The outer walls of a floor-standing incubator enclose an insulated chamber, 862 mm wide and 656 mm deep, and join a steel deck of 1,027 × 757 mm with 38.5 mm corner radii, 255 mm above the floor, to a rim that falls 10 degrees forwards from 807 mm at the rear. In the rear wall, heights from the floor, they carry the lid's hinge on seven M6 screws 147 mm apart at 788 mm, and a row of sockets, switches and the mains cord, up to 30 mm across, at 310 mm; between these a technician must reach the main electrics, which spread 370 mm to one side of the middle and 95 mm to the other. The rear wall also holds the lid cable's gland at 737 mm and a relay at 713 mm. The side wall on the left, seen from the rear, holds the mains switch at 737 mm, a thermostat at 589 mm and a plugged spare hole at 494 mm, all about 60 mm from the rear, and the chamber's port, 26 mm across, at 616 mm and 607 mm from the rear. Someone leaning on the open lid pulls each side wall upwards with 620 N through a gas spring 34 mm inside it, whose foot is welded along 104 mm of the wall and screwed to the rim. The outside is wiped with water, and 300 are needed a year.

I make the four walls from 1.5 mm steel sheet: laser-cut flat with all openings, rolled round the corners, closed by a welded seam and powder-coated. They weigh about 17 kg. Spread over 100 mm of wall, the spring's pull is only 620 / (100 × 1.5) = 4 N/mm². Its 34 mm offset matters far more. If the same 100 mm of sheet took the bending alone, the stress would be 620 × 34 / (100 × 1.5² / 6) = 562 N/mm², and mild steel sheet yields at about 200. So the wall is too weak by itself, and the rim must take about two thirds of the moment. Whether it does is to be tested with 620 N on each spring's foot before the walls are made in number. If the sheet yields, a 30 × 30 × 2 mm steel tube must run down the wall from each foot to the deck, 90 to 120 mm from the rear, where it clears the mains switch and the thermostat. Its top must be notched to lap over the foot's 4 mm plate and be welded to it, as well as to wall and deck, or the sheet would still bend just below the foot. With a section modulus of 1,960 mm³, the tube then takes the whole moment at 620 × 34 / 1,960 = 11 N/mm².

The corners have a 40 mm outside radius, which fits the deck and suits rolling. Every cut-out lies on a flat, the nearest 7.5 mm from the start of a curve, so rolling doesn't distort it.

The service opening is 830 × 338 mm, from 344 to 682 mm above the floor. That leaves an 89 mm band below it for the sockets and 125 mm above it for the hinge. Eighteen pilot holes round it take the screws of a cover.

The top edge is cut to the 10 degree slope, so the front wall is 134 mm lower than the rear.

The model, in build123d:

```python
"""Cabinet."""

from build123d import *

CUT = Mode.SUBTRACT


def grid(us, vs, centre=(0, 0)):
    return [(centre[0] + u, centre[1] + v) for v in vs for u in us]


def corners(u, v, centre=(0, 0)):
    return grid((-u, u), (-v, v), centre)


def row(count, pitch):
    return [(k - (count - 1) / 2) * pitch for k in range(count)]


CAB_W = 1030
CAB_D = 760
CAB_R = 40
SHEET = 1.5
DECK_Z = 255
TOP_Z = 807
SLOPE = 10
REAR_Y = -CAB_D / 2
SIDE_X = -CAB_W / 2
SLANT = Location((0, REAR_Y, TOP_Z), (-SLOPE, 0, 0))  # the rim's sloping underside; the walls end 0.3 mm below it
PILOT = 3.3
SERVICE, SERVICE_AT = (870, 378), (0, 513)
SERVICE_HOLES = grid(row(6, 158), (-181, 181)) + grid((-427, 427), row(3, 150))
HINGE_X = row(7, 147)
HINGE_SCREW_Z = 788
GLAND_HOLES = corners(26, 20)
GLAND_AT = (403, 737)
ROW_Z, DATA_X, RECORDER_X, COOL_X, FUSE_X, CORD_X, BREAKER_X, EARTH_X, BLANK_X = 310, -356, -313, -39, 205, 235, 263, 350, 385
PLUG_X = (286, 309, 332)
SPARE_HOLES = grid((25, 91, 167), (300,))
BLANK_HOLES = grid((-20, 20), (0,))
RELAY_AT, RELAY_HOLES = (-353, 713), grid((-24, 24), (0,))
DATA_HOLES, RECORDER_HOLES = grid((-12.5, 12.5), (0,)), grid((-11, 11), (0,))  # D-sub 9 and 5-pin DIN
PORT_AT = (227, 616)
PORT_D = 26
MAINS_AT = (-322, 737)
STAT_AT = (-320, 589)
SIDE_PLUG_AT = (-320, 494)
ROCKER_CUT = (30, 21)
REAR, SIDE = Plane.XZ.offset(CAB_D / 2), Plane.YZ.offset(SIDE_X)


def holes(plane, d, points, reach=10):
    with Locations(plane), Locations(*points):
        Cylinder(d / 2, 2 * reach, mode=CUT)


def windows(plane, size, points, r=2, reach=10):
    with BuildSketch(plane) as s, Locations(*points):
        RectangleRounded(*size, r)
    extrude(s.sketch, reach, both=True, mode=CUT)


def plate(size, r, t, z=0, centre=(0, 0), mode=Mode.ADD):
    with BuildSketch(Plane.XY.offset(z)) as s, Locations(centre):
        RectangleRounded(*size, r)
    extrude(s.sketch, t, mode=mode)


def wrap(w, d, r, t, z, height):
    """One strip rolled round four corners; it is drawn shut round the deck before its seam is welded and dressed flush."""
    plate((w, d), r, height, z)
    plate((w - 2 * t, d - 2 * t), r - t, height, z, mode=CUT)


def shifted(points, by, flip=1):
    return [(by[0] + flip * u, by[1] + v) for u, v in points]


with BuildPart() as p:
    wrap(CAB_W, CAB_D, CAB_R, SHEET, DECK_Z, TOP_Z - DECK_Z)
    split(bisect_by=Plane(SLANT).offset(-0.3), keep=Keep.BOTTOM)
    windows(REAR, (SERVICE[0] - 40, SERVICE[1] - 40), [SERVICE_AT], 6)
    holes(REAR, PILOT, shifted(SERVICE_HOLES, SERVICE_AT) + shifted(GLAND_HOLES, GLAND_AT) + shifted(BLANK_HOLES, (BLANK_X, ROW_Z)))
    holes(REAR, 6.6, grid(HINGE_X, (HINGE_SCREW_Z,)))
    holes(REAR, 4.5, shifted(RELAY_HOLES, RELAY_AT) + [(EARTH_X, ROW_Z)])
    holes(REAR, 3.4, shifted(DATA_HOLES, (DATA_X, ROW_Z)) + shifted(RECORDER_HOLES, (RECORDER_X, ROW_Z)))
    holes(REAR, 5, SPARE_HOLES)
    holes(REAR, 38, [GLAND_AT])
    for d, xs in ((15, [RECORDER_X]), (12.3, [FUSE_X]), (20.3, [CORD_X]), (10.3, [BREAKER_X]), (13, PLUG_X)):
        holes(REAR, d, grid(xs, (ROW_Z,)))
    for size, x in (((18, 10), DATA_X), (ROCKER_CUT, COOL_X), ((28, 19), BLANK_X)):
        windows(REAR, size, [(x, ROW_Z)], 0.5)
    windows(SIDE, ROCKER_CUT[::-1], [MAINS_AT], 0.5)
    for d, point in ((PORT_D + 0.4, PORT_AT), (9, STAT_AT), (13, SIDE_PLUG_AT)):
        holes(SIDE, d, [point])

result = p.part
```
